A distance sensor sits on each end of our cart, where chains and dies swing past. Give it a guard.

Measure outward from the cart's end plate and down from the sensor's top. The sensor is 43 mm wide and 92 high and runs from 25 to 99 mm out. It looks straight outward through its front, which must stay open over the whole 92 mm. Its cable leaves at the back. One side lies against a steel bracket that's already there and ends 86 mm out; the guard covers the rest. Two M4 screws come through bracket and sensor, 50 mm out at 15.5 down and 70 mm out at 77.5 down, and can hold the guard too. The deck is 20 mm above the sensor. Keep within 110 mm out and 100 mm below the sensor. That makes 120 a year.

With the bracket guarding one side, the hood needs a side wall, a roof, a floor and whatever front the sensor doesn't look through. That folds from one piece of 2 mm DC01, which takes knocks that would crack a plastic cover and needs no tool at 120 a year.

The side wall lies flat on the sensor, and the two M4 screws pass through 4.5 mm holes in it, so it needs no fixings of its own. Roof, floor and front are 44.5 mm deep and stop 0.5 mm short of the bracket, so the screws clamp on the sensor and not on the hood's edges.

The hood is 143 mm high overall. Its front is only a 41 mm strip that begins 1 mm below the sensor, which leaves the view free. The strip's outside ends 100 mm from the end plate, 1 mm past the sensor's face. Beside the sensor, the side wall and the roof run on to 100 mm too. If they stopped short of the strip's bend, at 96 and 95 mm, the sensor would stand 3 to 4 mm out of its guard. A slot 2 mm wide just above the front strip, cut back to 94 mm out, frees the strip's bend. The bracket leaves the last 13 mm of its side of the sensor bare, so its designer is asked to make it 14 mm longer, to 100 mm out. Until it is, those 13 mm stay bare. The back is open for the cable and starts 7 mm off the end plate. Tumbling takes the burrs off before powder coating.

The model, in build123d:

```python
"""Sensor hood.

x points outward from the end plate, y up, and z from the side wall's outer face toward the bracket.
The origin lies 51.5 mm out from the end plate and 67.5 mm below the sensor's top.
"""

from collections import namedtuple
from build123d import *

RAIL_H = 152
SHEET = 2
SENSOR_W, SENSOR_H, SENSOR_REACH, SENSOR_Z = 45, 143, 100, RAIL_H + 592
SENSOR_BODY = (74, 92)
SENSOR_SCREWS = [(50, SENSOR_Z + 52), (70, SENSOR_Z - 10)]  # how far before the end plate, how high above the foot of the rails
ON_Z0 = (Align.CENTER, Align.CENTER, Align.MIN)
Folded = namedtuple("Folded", "w h t flanges holes wing", defaults=((), 0))


def flange_reach(sheet, direction):
    return (sheet.h if direction % 180 else sheet.w) / 2


HOOD_L, HOOD_H = SENSOR_REACH - 7 - 2 * SHEET, SENSOR_H - 4 * SHEET
HOOD_Y = SENSOR_REACH - 2 * SHEET - HOOD_L / 2
SLOT = 2  # above the front strip, to free its bend: how wide, and how far it's cut back behind the bend
HOOD = Folded(HOOD_L, HOOD_H, SHEET, [(90, -HOOD_L / 2 - 2 * SHEET, HOOD_L / 2, SENSOR_W - 0.5), (270, -HOOD_L / 2, HOOD_L / 2 - 1, SENSOR_W - 0.5),
                                      (0, 1 - HOOD_H / 2, HOOD_H / 2 - SENSOR_BODY[1] - 1, SENSOR_W - 0.5)],
              [(None, y - HOOD_Y, z - SENSOR_Z, 4.5) for y, z in SENSOR_SCREWS])
sheet = HOOD

t = sheet.t
with BuildSketch(Plane.XZ) as bend:
    with Locations((0, 2 * t)):
        Circle(2 * t)
        Circle(t, mode=Mode.SUBTRACT)
    Rectangle(2 * t, 2 * t, align=(Align.MIN, Align.MIN), mode=Mode.INTERSECT)
with BuildPart() as piece:
    Box(sheet.w, sheet.h, t, align=ON_Z0)
    with Locations((sheet.w / 2, sheet.h / 2)):  # beside the sensor, the side wall runs out as far as the front strip
        Box(2 * t, SENSOR_BODY[1] + 1 - SLOT, t, align=(Align.MIN, Align.MAX, Align.MIN))
    with Locations((sheet.w / 2, sheet.h / 2 - SENSOR_BODY[1] - 1)):
        Box(SLOT, SLOT, t, align=(Align.MAX, Align.MIN, Align.MIN), mode=Mode.SUBTRACT)
    for direction, first, last, height in sheet.flanges:
        edge = Rot(0, 0, direction) * Pos(flange_reach(sheet, direction), (first + last) / 2)
        extrude(bend.sketch.moved(edge), (last - first) / 2, both=True)
        with Locations(edge * Pos(1.5 * t, 0, 2 * t)):
            Box(t, last - first, height - 2 * t, align=ON_Z0)
        if sheet.wing:
            with Locations(edge * Pos(1.5 * t, 0, 3 * t)):
                Box(t, last - first + 2 * sheet.wing, height - 3 * t, align=ON_Z0)
    for direction, u, v, d in sheet.holes:
        at = Pos(u, v) if direction is None else Rot(0, 0, direction) * Pos(flange_reach(sheet, direction) + t, u, v) * Rot(0, 90, 0)
        with Locations(at):
            Cylinder(d / 2, t, align=ON_Z0, mode=Mode.SUBTRACT)

result = piece.part
```
